- Closes the free end of a 100 mm square satellite body and carries the end solar panel and two magnetic torquer rods.
- Datum: the body's axis; z = 0 is the inner face.
- Around it: side walls at x = ±46 with M3 screws at y = ±28, and plates at y = ±46 with M3 screws at x = ±18, all at z = 4. Rails fill the corners beyond 41.5 mm.
- Outside: the panel lies flat at z = 8, held by four M2 screws at x = ±43.5, y = ±35. Its cable plugs in from inside at x = -14, y = 16.
- Inside: two rods, 56 mm long and 12 mm wide, 38 g each. One lies along x at y = 26, centred on x = 0; the other along y at x = 26, centred on y = -10. Each has M3 threads 46 mm apart, 10 mm deep.
- The ends of four 3 mm board rods, on a 70 mm square, need steadying sideways.
- Launch vibration and vacuum. Two a year.

With the panel at z = 8 and threads entering the edge, this is an 8 mm plate, milled from 7075. It is 92 mm square, with its corners cut back to 40.5 mm to clear the rails.

The panel must lie flat, so nothing may stand up on the outer face. The four torquer screws are countersunk there. At 16 mm long they reach 8 mm into the rods' 10 mm threads.

The cable needs a way through. A window of 36 × 40 mm, centred at x = -8, gives it. It ends at y = 20 and x = 10, so neither rod lies across it.

The board rods pass into plain 3.2 mm holes. These steady the rods sideways but leave them free to slide in, so the bulkhead goes on after the boards. The M2 panel threads run right through the plate.

CAD program (CadQuery, mm):

```python
"""Front bulkhead."""

import cadquery as cq

SMA = 6.35  # 1/4-36
PITCH = {2: 0.4, 2.5: 0.45, 3: 0.5, 4: 0.7, 5: 0.8, 6: 1, SMA: 0.706}
CLEAR = {2: 2.2, 2.5: 2.7, 3: 3.4, 4: 4.5, 5: 5.5}
FLAT_HEAD = 2.24  # ISO 10642: head across, in thread diameters
BODY = 100
WEB, PLATE, DECK = 4, 4, 8
DECK_WIDTH, DECK_HEIGHT, DECK_NOTCH, MILL_CORNER = BODY - 2 * WEB, BODY - 2 * PLATE, 40.5, 2.5
WEB_SCREW, PLATE_SCREW, EDGE_THREAD = 28, 18, 8
FRONT_WINDOW, FRONT_WINDOW_AT = (36, 40), (-8, 0)
END_SCREWS = (87, 70)
ROD_SQUARE = 70
ROD_HOLE = 3.2
TORQUER_SCREWS = 46
TORQUER_OFF = 26
TORQUERS = [((0, TORQUER_OFF), 0), ((TORQUER_OFF, -10), 90)]  # under the front bulkhead: middle, heading


def square(x, y=None):
    """The corners of a hole pattern."""
    return [(i * x / 2, j * (y or x) / 2) for i, j in ((1, 1), (-1, 1), (-1, -1), (1, -1))]


def tapped(part, face, origin, points, d, depth):
    """Blind threads in a face, with their tap drills three pitches deeper."""
    for diameter, deep in ((d, depth), (d - PITCH[d], depth + 3 * PITCH[d])):
        part = part.faces(face).workplane(origin=origin).pushPoints(points).hole(diameter, deep)
    return part


FRONT_TORQUER_SCREWS = [
    (cq.Location((*at, 0), (0, 0, 1), heading) * cq.Location((x, 0, 0))).toTuple()[0][:2]
    for at, heading in TORQUERS
    for x in (-TORQUER_SCREWS / 2, TORQUER_SCREWS / 2)
]


def deck_blank():
    """A bulkhead's plate, notched for the rails."""
    notches = (
        cq.Workplane("XY")
        .pushPoints(square(2 * DECK_NOTCH + 20))
        .rect(20, 20)
        .extrude(DECK)
        .edges("|Z")
        .fillet(MILL_CORNER)
    )
    return cq.Workplane("XY").box(DECK_WIDTH, DECK_HEIGHT, DECK, centered=(True, True, False)).cut(notches)


window = (
    cq.Workplane("XY")
    .center(*FRONT_WINDOW_AT)
    .rect(*FRONT_WINDOW)
    .extrude(DECK)
    .edges("|Z")
    .fillet(6)
)
bulkhead = deck_blank().cut(window)

for face, way in (("<X", -1), (">X", 1)):
    bulkhead = tapped(
        bulkhead, face, (way * DECK_WIDTH / 2, 0, DECK / 2), [(-WEB_SCREW, 0), (WEB_SCREW, 0)], 3, EDGE_THREAD
    )
for face, way in (("<Y", -1), (">Y", 1)):
    bulkhead = tapped(
        bulkhead, face, (0, way * DECK_HEIGHT / 2, DECK / 2), [(-PLATE_SCREW, 0), (PLATE_SCREW, 0)], 3, EDGE_THREAD
    )

bulkhead = (
    bulkhead.faces(">Z").workplane(origin=(0, 0, DECK))
    .pushPoints(square(ROD_SQUARE))  # steady the stack's rods
    .hole(ROD_HOLE)
    .faces(">Z").workplane(origin=(0, 0, DECK))
    .pushPoints(square(*END_SCREWS))
    .hole(2)
    .faces(">Z").workplane(origin=(0, 0, DECK))
    .pushPoints(FRONT_TORQUER_SCREWS)
    .cskHole(CLEAR[3], FLAT_HEAD * 3, 90)
)

result = bulkhead
```
